A press-shop robot, built 300 times a year, needs a forearm that turns on the elbow axis with up to 1,030 N m and carries 36 kg of wrist and load on a parallel pivot 850 mm away. Along the elbow axis, a reducer (128 mm spigot, 16 M6 on 145 mm) seats at +65 mm, a 130 mm square motor (110 mm spigot, four M8 on 145 mm) at +15 mm from the other side, and the wrist's two 47 mm taper bearings have outer faces at −37 and +27 mm. With the wrist pivot 53 mm higher than the elbow, a level 336 × 112 mm valve plate (four M5, 280 × 32 mm, centred at −3 mm) lies 88 mm above the elbow axis and 329 mm toward the wrist; its leads run to the tip, which holds an M12 × 1 vacuum port and an M10 × 0.75 socket, and the root takes 20 mm stop pins at 108 mm radius, 17.5° and 198° from the rearward level, an M12 eyebolt, an M6 clip, an M10 × 1 grease plug and, at 95 mm radius and 267.4°, the 6 mm pin that sets the elbow's zero against the lower arm.

Everything here hangs on the elbow and shoulder motors, so the forearm is a hollow A356 sand casting. One core forms the long room that the leads need anyway, and leaves 6 mm side walls between 8 mm top and bottom flanges.

The depth falls toward the tip as the moment does. At 400 mm from the elbow the arm is about 81 mm deep. Full torque means 1,030/0.85 = 1.2 kN at the wrist, or 540 N m there, and about 9.5 MPa. Stiffness and castable walls set the section.

The motor sits in a recess in the root, back to back with the reducer. Reducer seat, motor pilot and far wrist seat are milled in one set-up, which keeps gear and motor in line. The near wrist seat is bored from the other side, and must be clocked on the far one to 0.02 mm to keep the axes parallel.

Core holes double as access: an oval through both sides, and a hand hole near the tip for plugging in the gripper's port and socket. Two ears carry the stop pins. Seats have 3 mm of machining stock.

CAD program (build123d, mm):

```python
"""Forearm."""

import math
from collections import namedtuple
from functools import cache
from build123d import *

def polar(r, angle, about=(0, 0)):
    return (about[0] + r * math.cos(math.radians(angle)), about[1] + r * math.sin(math.radians(angle)))


def circle_of(r, count, first=0, about=(0, 0)):
    return [polar(r, first + 360 * k / count, about) for k in range(count)]


def corners_of(a, b, about=(0, 0)):
    return [(about[0] + i * a, about[1] + j * b) for i, j in ((1, 1), (-1, 1), (-1, -1), (1, -1))]


FOREARM, RISE = 850, 1  # pivot to pivot; above level at its zero mark
STOCK = 3  # machining allowance on castings
DRAFT = 1.5
LEAD = 0.5  # lead-in chamfer of seats and shafts
P7 = -0.04
PITCH = {3: 0.5, 4: 0.7, 5: 0.8, 6: 1, 8: 1.25, 10: 1.5, 12: 1.75}
PLUG_D = 10
PLUG_PITCH = 1
PLUG_L = 8
CLIP_REACH = 24
ZERO_PIN = 6  # a pin through two holes, which line up at the zero mark, sets each axis's encoder
STOP_PIN, STOP_SEAT, STOP_BOSS = (20, 50), 26, 44  # shoulder and elbow stops, 3 degrees beyond each end of the range
STOP_PRESS = -0.035  # on the diameter of their seats: the low limit of P7, for ISO 8734 m6 pins
Servo = namedtuple("Servo", "frame length flange spigot spigot_l bolt screw shaft shaft_l key key_l")
BIG = Servo(130, 195, 14, 110, 5, 72.5, 8, 22, 40, 6, 25)
Reducer = namedtuple("Reducer", "d flange_z flange_t spigot spigot_l body body_z out out_z bolts screw out_bolts out_screw sun planet gear_z gear_t")
J3 = Reducer(159, 50, 20, 128, 5, 128, 85, 112, 95, circle_of(72.5, 16, 11.25), 6, circle_of(44, 9), 10, 20, 44, 45, 9)
J3_Y = 15
RIB_R = 108
ROOT_R, TIP_R, RING_R, FOREARM_WALL, FLANGE_WALL = 86, 33, 81, 6, 8
FOREARM_NEAR_Y, FOREARM_PARTING_Y, FOREARM_FAR_Y, WEB_Y = -45, 12, 48, (-33, 27)
TOP_SLOPE = math.degrees(math.asin((ROOT_R - TIP_R) / FOREARM))
TIP = polar(FOREARM, 180 - TOP_SLOPE)
FOREARM_SIDE = [(0, 0, ROOT_R), (*TIP, TIP_R), (-660, -1726, -1750)]
FOREARM_SCOOP = [FOREARM_SIDE[0], (-786, 54, 32), FOREARM_SIDE[2]]
FOREARM_ROOM = [(-108, -35, 22), (-108, 64, 22), (-787, 55, 31), FOREARM_SIDE[2]]
FOREARM_RING_Y, TIP_BACK_Y, TIP_HOLE = J3_Y + J3.flange_z, 35, 34
MOTOR_RECESS = 136
ELBOW_ZERO_R = 95
ELBOW_LUG = polar(ELBOW_ZERO_R, 270 - TOP_SLOPE + RISE)
ELBOW_PLUG, ELBOW_PLUG_Z = (0, 36), ROOT_R - 2
ELBOW_STOPS, ELBOW_EAR_Y = (17.5, 198), 62  # the directions of two stop pins, and the top of their ears
EYEBOLT = (-24, 27)  # thread for a DIN 580 M12 eyebolt, 340 kg, to lift the whole robot: it stands over the robot's centre of mass in the zero pose, not over the forearm's
FOREARM_CLIP, FOREARM_CLIP_Z, FOREARM_CLIP_TURN = (-100, -2), ROOT_R - 2, 35  # turned about its screw toward the loop of leads that crosses the elbow
OVAL, OVAL_AT = (40, 24), (-380, 43)
EXIT_PLATE, EXIT_AT, EXIT_Y, EXIT_HOLE, EXIT_HOLE_D = (80, 46, 2), (-754, 55), -37, (-796, 58), 24
EXIT_SCREWS = [*corners_of(30, 17, (-750, 55)), (-773, 55)]
HAND_HOLE, HAND_HOLE_AT = (38, 22), (-744, 55)  # under the exit plate
VACUUM_PORT, TOOL_SOCKET, PORT_PAD, PORT_Y = (-755, 55), (-733, 55), (48, 24), 28  # for the gripper, in the far web opposite the hand hole
BELLY_SLOTS, BELLY_SLOT = (-662, -104), (40, 16)
WRIST_BEARING = (20, 47, 15.25, 14, 12)
WRIST_BEARING_Y = (-37, 27)
WRIST_ABUTMENT = 41
PAD_TOP = ROOT_R + 2
BOX = (304, 110, 84)
BOX_AT = (-329, -18)
BOX_FOOT = 16
VALVE_PLATE = (BOX[0] + 2 * BOX_FOOT, BOX[1] + 2, 5)
PLATE_SCREWS = corners_of(140, 16, (BOX_AT[0], -3))
CABLE_PORT, CABLE_PORT_D = (-238, 0), 30  # from the box into the forearm
WAYS = {"+X": (1, 0, 0), "-X": (-1, 0, 0), "+Y": (0, 1, 0), "-Y": (0, -1, 0), "+Z": (0, 0, 1), "-Z": (0, 0, -1)}


def side(y):
    """A sketch plane for (x, z) at y. It faces -y."""
    return Plane.XZ.offset(-y)


def level(z):
    return Plane.XY.offset(z)


def spans(circles, inset=0):
    """The straights of a belt run anticlockwise round circles (x, y, r); it passes inside those with a negative r."""
    out = []
    for (x0, y0, r0), (x1, y1, r1) in zip(circles, circles[1:] + circles[:1]):
        way = math.degrees(math.atan2(y1 - y0, x1 - x0) - math.asin((r1 - r0) / math.hypot(x1 - x0, y1 - y0)))
        out.append((polar(r0 - inset, way - 90, (x0, y0)), polar(r1 - inset, way - 90, (x1, y1)), way))
    return out


def belt(circles, inset=0):
    """The face inside that belt."""
    runs, edges = spans(circles, inset), []
    for (x, y, r), (_, start, way_in), (end, stop, way_out) in zip(circles, runs[-1:] + runs, runs):
        if r:
            turn = (way_out - way_in) % 360 if r > 0 else -((way_in - way_out) % 360)
            edges.append(Edge.make_three_point_arc(start, polar(r - inset, way_in + turn / 2 - 90, (x, y)), end))
        edges.append(Edge.make_line(end, stop))
    return Face(Wire(edges))


def rounded(points):
    """The circles of an anticlockwise polygon with rounded corners (x, y, radius)."""
    out = []
    for a, (x, y, r), b in zip(points[-1:] + points, points, points[1:] + points[:1]):
        way = math.degrees(math.atan2(y - a[1], x - a[0]))
        turn = (math.degrees(math.atan2(b[1] - y, b[0] - x)) - way + 180) % 360 - 180
        out.append((*polar(r / math.cos(math.radians(turn / 2)), way + turn / 2 + math.copysign(90, turn), (x, y)), math.copysign(r, turn)))
    return out


def pad(w, h, r, at=(0, 0)):
    return [(*spot, r) for spot in corners_of(w / 2 - r, h / 2 - r, at)]


def slot(long, wide, at, angle=0):
    return [(*polar((long - wide) / 2, angle + a, at), wide / 2) for a in (0, 180)]


def lean(height, angle=DRAFT):
    return height * math.tan(math.radians(angle))


def drafted(circles, plane, *steps, mode=Mode.ADD):
    """A body through one outline at several places (along the plane's axis, inset)."""
    loft([plane(at) * belt(circles, inset) for at, inset in steps], ruled=True, mode=mode)


def boss(spot, d, plane, foot, top, angle=DRAFT, edge=0):
    """A round boss, d across at its foot."""
    base = plane(foot)
    way = plane(top).origin - base.origin
    cone = Solid.make_cone(d / 2, d / 2 - lean(way.length, angle), way.length, Plane(base.from_local_coords(spot), z_dir=way))
    return cone.fillet(edge, [cone.edges().filter_by(GeomType.CIRCLE).sort_by(SortBy.RADIUS)[0]]) if edge else cone


def point(face, at, spot):
    """The point at a spot of the plane that lies square to face, at the coordinate at."""
    out = list(spot)
    out.insert("XYZ".index(face[1]), at)
    return Vector(*out)


Cut = namedtuple("Cut", "name kind face at spots d depth more")


def tapped(name, face, at, spots, d, depth, pitch=None, through=False):
    return Cut(name, "tap", face, at, spots, d, depth, {"pitch": pitch or PITCH[d], "through": through})


def drilled(name, face, at, spots, d, depth, through=True):
    return Cut(name, "drill", face, at, spots, d, depth, {"through": through})


def sunk(name, face, at, spots, d, depth):
    return Cut(name, "sink", face, at, spots, d, depth, {})


def reamed(name, face, at, spots, d, depth, through=True):
    return Cut(name, "ream", face, at, spots, d, depth, {"through": through})


def bored(name, face, at, spot, d, depth, was=0, island=0, seat=False):
    """A round recess; was: the diameter that is open before; a seat has a lead-in, or that many times the usual one."""
    return Cut(name, "bore", face, at, [spot], d, depth, {"was": was, "island": island, "seat": seat})


def eased(name, face, at, spot, d):
    """The lead-in of a seat that is bored from its other end."""
    return Cut(name, "edge", face, at, [spot], d, LEAD, {"seat": True, "island": 0})


def milled(name, face, at, spots, size, depth):
    """A rectangular flat (width, height, corner radius)."""
    return Cut(name, "flat", face, at, spots, size, depth, {})


def machine(cuts):
    tools = []
    for cut in cuts:
        inward = -Vector(WAYS[cut.face])
        for spot in cut.spots:
            top = point(cut.face, cut.at, spot)
            if cut.kind == "flat":
                plane = {"X": Plane.YZ.offset, "Y": side, "Z": level}[cut.face[1]](cut.at)
                tools.append(Solid.extrude(plane * belt(pad(*cut.d, spot)), inward * cut.depth))
                continue
            r, core, lead = cut.d / 2, cut.more.get("island", 0) / 2, LEAD * cut.more.get("seat", False)
            profile = [(core + lead, 0), (r + lead, 0), (r, lead), (r, cut.depth), (core, cut.depth), (core, lead)] if core else [(0, 0), (r + lead, 0), (r, lead), (r, cut.depth), (0, cut.depth)]
            if core:
                profile[0] = (core - lead, 0)
            if cut.kind == "tap" and not cut.more["through"]:
                pilot, floor = r - cut.more["pitch"] / 2, cut.depth + 2.5 * cut.more["pitch"]
                profile[-1:] = [(pilot, cut.depth), (pilot, floor), (0, floor)]
            if cut.kind == "drill" and not cut.more["through"]:  # the drill's point
                profile[-1] = (0, cut.depth + 0.3 * cut.d)
            if cut.kind == "ream" and not cut.more["through"]:  # the drill goes deeper than the reamer
                pilot = r - (0.1 if cut.d < 12 else 0.15)
                profile[-1:] = [(pilot, cut.depth), (pilot, cut.depth + 1), (0, cut.depth + 1)]
            section = Face(Wire.make_polygon(list(dict.fromkeys(profile))))
            tools.append(Plane(top, z_dir=inward) * Solid.revolve(Plane.XZ * section, 360, Axis.Z))
    if tools:
        add(tools, mode=Mode.SUBTRACT)


def creases(part):
    """The edges at which two faces meet at an angle."""
    faces = {}
    for face in part.faces():
        for edge in face.edges():
            faces.setdefault(edge, []).append(face)
    return [e for e, f in faces.items() if len(f) == 2 and f[0].normal_at(e @ 0.5).get_angle(f[1].normal_at(e @ 0.5)) > 8]


@cache
def forearm_outside():
    near, parting, far = FOREARM_NEAR_Y, FOREARM_PARTING_Y, FOREARM_FAR_Y
    with BuildPart() as arm:
        drafted(FOREARM_SIDE, side, (near, lean(parting - near, 1.2)), (parting, 0), (far + 3, lean(far + 3 - parting, 1.2)))
        extrude(level(-120) * belt(rounded([(-900, TIP_BACK_Y, 0), (100, far + 2, 0), (100, 80, 0), (-900, 80, 0)])), 240, mode=Mode.SUBTRACT)
        fillet(creases(arm.part), 2.5)
        for face, web in zip((near - 1, far + 3), WEB_Y):  # scooped sides between the flanges
            with BuildPart(mode=Mode.PRIVATE) as scoop:
                drafted(FOREARM_SCOOP, side, (face, 5.5), (web, 13))
                fillet(scoop.faces().filter_by(Plane.XZ).sort_by_distance((0, 0, 0))[0].edges(), 9)
            add(scoop.part, mode=Mode.SUBTRACT)
        drafted(pad(EXIT_PLATE[0] - 4, EXIT_PLATE[1] - 2, 5, EXIT_AT), side, (WEB_Y[0] + 1, 0), (EXIT_Y - STOCK, 0.5))
        drafted(pad(*PORT_PAD, 8, HAND_HOLE_AT), side, (WEB_Y[1] - 1, 0), (PORT_Y + STOCK, 0.5))
        add(boss((0, 0), 2 * RING_R + 2, side, 20, FOREARM_RING_Y + STOCK, 1.2))
        for angle in ELBOW_STOPS:
            drafted([(*polar(60, angle), 30), (*polar(RIB_R, angle), STOP_BOSS / 2)], side, (parting, 0), (ELBOW_EAR_Y, lean(ELBOW_EAR_Y - parting, 1.2)))
        drafted(pad(VALVE_PLATE[0], 10, 2, (BOX_AT[0], PAD_TOP + STOCK - 4)), side, (-36, lean(48)), (parting, 0), (36, lean(24)))
        drafted(pad(2 * MOTOR_RECESS, MOTOR_RECESS, 12, (MOTOR_RECESS / 2, 0)), side, (near - 1, -lean(58)), (parting, 0), mode=Mode.SUBTRACT)
        extrude(level(-120) * belt(rounded([(36, near - 1, 0), (110, near - 1, 0), (110, parting, 0), (46, parting, 0)])), 240, mode=Mode.SUBTRACT)  # the flanges run out behind the motor
        add(boss(TIP, 2 * TIP_R - 7, side, WEB_Y[1], TIP_BACK_Y + STOCK))
        add([boss(TIP, TIP_HOLE + 2 * lean(abs(y - parting), 2), side, y, parting, 2) for y in (near - 1, far)], mode=Mode.SUBTRACT)
        add(boss((0, 0), BIG.spigot - 4, side, FOREARM_RING_Y + STOCK + 1, parting - 1, 2), mode=Mode.SUBTRACT)
        drafted(pad(26, 30, 3, (ELBOW_LUG[0], ELBOW_LUG[1] + 6)), side, (far + 2, 0), (FOREARM_RING_Y - 1, 0.5))  # zero lug
    return arm.part


@cache
def forearm_core():
    """The long room; the oval, the hand hole and the far web's core hole reach out into prints."""
    inner = (WEB_Y[0] + FOREARM_WALL, WEB_Y[1] - FOREARM_WALL)
    with BuildPart() as room:
        drafted(FOREARM_ROOM, side, (inner[0], FLANGE_WALL + 1), (inner[1], FLANGE_WALL))
        fillet(creases(room.part), 4)
        drafted(slot(*OVAL, OVAL_AT), side, (FOREARM_NEAR_Y - 20, 0.8), (FOREARM_PARTING_Y, -1), (FOREARM_FAR_Y + 15, 0.4))
        drafted(slot(*HAND_HOLE, HAND_HOLE_AT), side, (FOREARM_NEAR_Y - 20, 0.8), (-20, -0.4))
        drafted(slot(50, 34, (-150, 20)), side, (15, -0.6), (FOREARM_FAR_Y + 20, 0.8))  # core hole in the far web
    return room.part


@cache
def forearm_casting():
    with BuildPart() as arm:
        add(forearm_outside())
        add(forearm_core(), mode=Mode.SUBTRACT)
    return arm.part


def plug_port(name, face, at, spot, reach):
    return [sunk(f"{name} spot face", face, at + 6 * int(face[0] + "1"), [spot], 15, 6), drilled(f"{name} passage", face, at, [spot], 6, reach),
            tapped(f"{name} thread", face, at, [spot], PLUG_D, PLUG_L + 2, PLUG_PITCH)]


def stop_seat(at, spot):
    return bored("stop pin seat", "+Y", at, spot, STOP_PIN[0] + STOP_PRESS, STOP_SEAT, seat=True)


def motor_screws(servo, about=(0, 0)):
    return circle_of(servo.bolt, 4, 45, about)


FOREARM_CUTS = [
    bored("reducer face", "+Y", FOREARM_RING_Y + STOCK, (0, 0), 2 * RING_R + 4, STOCK, was=BIG.spigot - 12),
    bored("reducer seat", "+Y", FOREARM_RING_Y, (0, 0), J3.spigot, J3.spigot_l + 1, was=BIG.spigot - 12, seat=True),
    bored("motor seat", "+Y", FOREARM_RING_Y - J3.spigot_l - 1, (0, 0), BIG.spigot, FOREARM_RING_Y - J3.spigot_l - FOREARM_PARTING_Y, was=BIG.spigot - 12),
    tapped("reducer screws", "+Y", FOREARM_RING_Y, J3.bolts, 6, 18),
    reamed("zero hole", "+Y", FOREARM_RING_Y - 1, [ELBOW_LUG], ZERO_PIN, 14),
    bored("wrist boss face", "+Y", TIP_BACK_Y + STOCK, TIP, 2 * TIP_R - 6, STOCK, was=TIP_HOLE),
    bored("wrist shaft passage", "+Y", TIP_BACK_Y, TIP, WRIST_ABUTMENT, TIP_BACK_Y - WRIST_BEARING_Y[0] - WRIST_BEARING[2] + 1, was=TIP_HOLE),
    bored("far wrist bearing seat", "+Y", TIP_BACK_Y, TIP, WRIST_BEARING[1] + P7, TIP_BACK_Y - WRIST_BEARING_Y[1] + WRIST_BEARING[2], was=WRIST_ABUTMENT, seat=True),
    *[stop_seat(ELBOW_EAR_Y, polar(RIB_R, angle)) for angle in ELBOW_STOPS],
    milled("port face", "+Y", PORT_Y + STOCK, [HAND_HOLE_AT], (PORT_PAD[0] + 2, PORT_PAD[1] + 2, 6.5), STOCK),
    tapped("vacuum port", "+Y", PORT_Y, [VACUUM_PORT], 12, PORT_Y - WEB_Y[1] + FOREARM_WALL, 1, through=True),
    tapped("tool socket", "+Y", PORT_Y, [TOOL_SOCKET], 10, PORT_Y - WEB_Y[1] + FOREARM_WALL, 0.75, through=True),
    milled("motor face", "-Y", FOREARM_PARTING_Y, [(14, 0)], (BIG.frame + 32, BIG.frame + 4, 12), J3_Y - FOREARM_PARTING_Y),
    eased("motor seat", "-Y", J3_Y, (0, 0), BIG.spigot),
    tapped("motor screws", "-Y", J3_Y, motor_screws(BIG), 8, 19),
    bored("near wrist bearing seat", "-Y", FOREARM_NEAR_Y, TIP, WRIST_BEARING[1] + P7, WRIST_BEARING_Y[0] + WRIST_BEARING[2] - FOREARM_NEAR_Y, was=TIP_HOLE, seat=True),
    milled("exit plate seat", "-Y", FOREARM_NEAR_Y, [EXIT_AT], (EXIT_PLATE[0] + 2, EXIT_PLATE[1] + 2, 5.5), EXIT_Y - FOREARM_NEAR_Y),
    bored("cable exit", "-Y", FOREARM_NEAR_Y, EXIT_HOLE, EXIT_HOLE_D, 24),
    tapped("exit plate screws", "-Y", EXIT_Y, EXIT_SCREWS, 4, 12),
    milled("valve plate face", "+Z", PAD_TOP + STOCK + 1, [(BOX_AT[0], 0)], (VALVE_PLATE[0] + 12, 84, 11), STOCK + 1),
    tapped("valve plate screws", "+Z", PAD_TOP, PLATE_SCREWS, 5, 13),
    bored("cable port", "+Z", PAD_TOP, CABLE_PORT, CABLE_PORT_D + 6, 14),
    milled("clip seat", "+Z", FOREARM_CLIP_Z + STOCK, [polar(CLIP_REACH / 2, 270 - FOREARM_CLIP_TURN, FOREARM_CLIP)], (36, 42, 5), STOCK),
    tapped("clip screw", "+Z", FOREARM_CLIP_Z, [FOREARM_CLIP], 6, 11, through=True),
    *plug_port("elbow plug", "+Z", ELBOW_PLUG_Z, ELBOW_PLUG, 32),
    bored("eyebolt face", "+Z", ELBOW_PLUG_Z + STOCK, EYEBOLT, 32, STOCK),
    tapped("eyebolt thread", "+Z", ELBOW_PLUG_Z, [EYEBOLT], 12, 22),
    milled("front belly slot", "-Z", 18, [(BELLY_SLOTS[0], 0)], (*BELLY_SLOT, 7.5), 17),
    milled("rear belly slot", "-Z", -68, [(BELLY_SLOTS[1] - 8, 0)], (*BELLY_SLOT, 7.5), 27),
]

with BuildPart() as arm:
    add(forearm_casting())
    machine(FOREARM_CUTS)

result = arm.part
```
